- Holds a felt filter upright in a robot vacuum's dirt bin. The user slides it out upward to clean it.
- Datum: centre of the slot; x across, z up, y with the air flow.
- Slot: 92.3 mm wide at the floor, 93.1 at the top, and 44.4 high between the bin's floor and its cover.
- Felt: 2 mm thick, 93.8 x 45.2, bonded to the frame's upstream face at y = 0. Its edges do the sealing.
- Rear stops: ribs at x = ±36, from y = 2.5.
- Air: about 2.8 L/s. Clogged felt may push with up to 10 N, spread over its face.
- Dust; occasional rinsing.
- 50,000 a year.

The frame must back the felt and hide as little of it as possible. It is a flat grid, 92 x 44 mm and 2.4 thick, which leaves 0.4 mm in height and a little play in width. The felt is larger than the frame, so it seals and the frame needn't.

Ten windows of 15.6 x 18.2 mm open about 70% of the face. Air passes them at about 1 m/s. The bars between them are 2 mm wide, and the border is about 3 mm, to give the adhesive some width.

It is moulded in ABS, which takes rinsing and bonds easily. All four edges fit in the slot and the front carries the felt, so the gate sits in the middle of the free back. The shape lies wholly in one mould half.

CAD program (build123d, mm):

```python
"""Filter frame, drawn lying on its front: the brief's y is z here, and the brief's z is -y."""

from functools import cache
from build123d import *

PLAY = 0.2
BIN_WALL = 1.5
BIN_Z = 19.1
BIN_RIM = 65
FILTER_W = 92
FRAME_T = 2.4
FILTER_H = BIN_RIM - BIN_Z - BIN_WALL


@cache
def make_filter_frame():
    with BuildPart() as frame:
        with BuildSketch():
            RectangleRounded(FILTER_W, FILTER_H - 2 * PLAY, 0.6)
            with GridLocations((FILTER_W - 4) / 5, (FILTER_H - 4) / 2, 5, 2):
                RectangleRounded((FILTER_W - 4) / 5 - 2, (FILTER_H - 4) / 2 - 2, 1, mode=Mode.SUBTRACT)
        extrude(amount=FRAME_T)
    return frame.part


result = make_filter_frame()
```
